When the hitch pin of a tow tractor is let go, a spring and its own weight drive it down 71 mm, and it arrives with about 4 J. Something has to soften that landing. The pin is upright and 24.7 mm thick. A steel collar, 42 mm across, is fixed to it by a cross pin that bears 6.5 kN in shock. The collar comes down towards the flat top of a steel jaw, about 96 mm wide, through which the pin passes.

With the pin at rest, the collar's underside should be 5 mm above the jaw. A latch then enters a groove in the pin, and this groove allows the pin to sink 2.5 mm further. The buffer must not get lost when carts are changed. Indoor use with some grease; 150 a year.

Two limits frame the choice: the landing force must stay below 6.5 kN, and the pin may sink no more than 2.5 mm. Metal on metal breaks the first, and a soft foam the second. Polyurethane rubber of 70 Shore A lies between. I estimate that it gives about 1.8 mm and peaks near 5 kN, to be confirmed by drop tests.

The shape is a flat ring, cut from 5 mm sheet, so the sheet's thickness sets the rest height and no mould is needed. The outside is 42 mm, the same as the collar, so nearly all of the ring's 854 mm² shares the blow.

The bore is 26 mm and leaves 0.65 mm round the pin. The ring lies loose on the jaw, held captive by the pin through it and the collar above. It needs no glue or screw.

The part in CadQuery (millimetres):

```python
"""Hitch buffer."""

import cadquery as cq

HITCH_BUFFER_T = 5
HITCH_BUFFER_BORE = 26
COLLAR_D = 42

result = (
    cq.Workplane("XY")
    .circle(COLLAR_D / 2)
    .circle(HITCH_BUFFER_BORE / 2)
    .extrude(HITCH_BUFFER_T)
)
```
